- Needed: 50 a year, to hold the forward-looking camera in a drone's nose.
- Datum: the floor plate's top face, midway between two M3 screws that come up through it, 5 mm ahead and 5 mm behind.
- Camera: a 19 mm cube, 19.2 mm over its side faces, 9 g, with an M2 thread in the middle of each side. Its centre sits 14 mm above the plate.
- The camera covers the screws once it is in place, so nothing can be held from above.
- Room: a bay 27 mm wide.
- The pilot's view is set by tilting the camera slightly before it is tightened.
- Rotor vibration at 119 to 147 Hz; loads are otherwise negligible.

A U of 1.5 mm sheet holds the camera by both sides and needs two bends. It is 19.2 mm wide inside and 22.2 mm outside, so it leaves 2.4 mm each side in the bay. The inside bend radius equals the sheet's thickness. 5052-H32 takes that, where 6061-T6 would be likely to crack.

The floor has two 4.2 mm holes for pressed-in nuts, because the screws come from below and the camera hides them. The nuts stand 1.5 mm above the sheet, and the camera's underside clears them by another 1.5 mm.

Each wall has a single 2.4 mm hole, 14 mm up, so the camera can pivot on its two screws until they are tightened. The walls are 19 mm high and 20 mm long, with their upper corners rounded to 4 mm.

CAD program (CadQuery, mm):

```python
"""Camera bracket."""

import cadquery as cq

THIN_T = 1.5
PLATE_CORNER = 4
M2_CLEAR = 2.4
CLINCH_HOLE = 4.2  # shank of M3 self-clinching nuts and standoffs
CAMERA = 19  # micro camera standard
CAMERA_AT = (135.5, 14)  # the camera's centre: place along the drone (not used here), and height above the floor plate
BRACKET_L = 20
BRACKET_W = CAMERA + 0.2  # inside
BRACKET_H = 19
BRACKET_BEND_R = 1.5
BRACKET_SCREWS = 10

outer = BRACKET_W + 2 * THIN_T
inside = (
    cq.Workplane("XY", origin=(0, 0, THIN_T))
    .box(2 * BRACKET_L, BRACKET_W, BRACKET_H, centered=(True, True, False))
    .edges("|X and <Z")
    .fillet(BRACKET_BEND_R)
)
screw_holes = (
    cq.Workplane("XY")
    .rarray(BRACKET_SCREWS, 1, 2, 1)
    .circle(CLINCH_HOLE / 2)
    .extrude(BRACKET_H, both=True)
)
camera_holes = (
    cq.Workplane("XZ")
    .center(0, CAMERA_AT[1])
    .circle(M2_CLEAR / 2)
    .extrude(outer, both=True)
)

bracket = (
    cq.Workplane("XY")
    .box(BRACKET_L, outer, BRACKET_H, centered=(True, True, False))
    .edges("|X and <Z")
    .fillet(BRACKET_BEND_R + THIN_T)
    .cut(inside)
    .edges("|Y and >Z")
    .fillet(PLATE_CORNER)
    .cut(screw_holes)
    .cut(camera_holes)
)

result = bracket
```
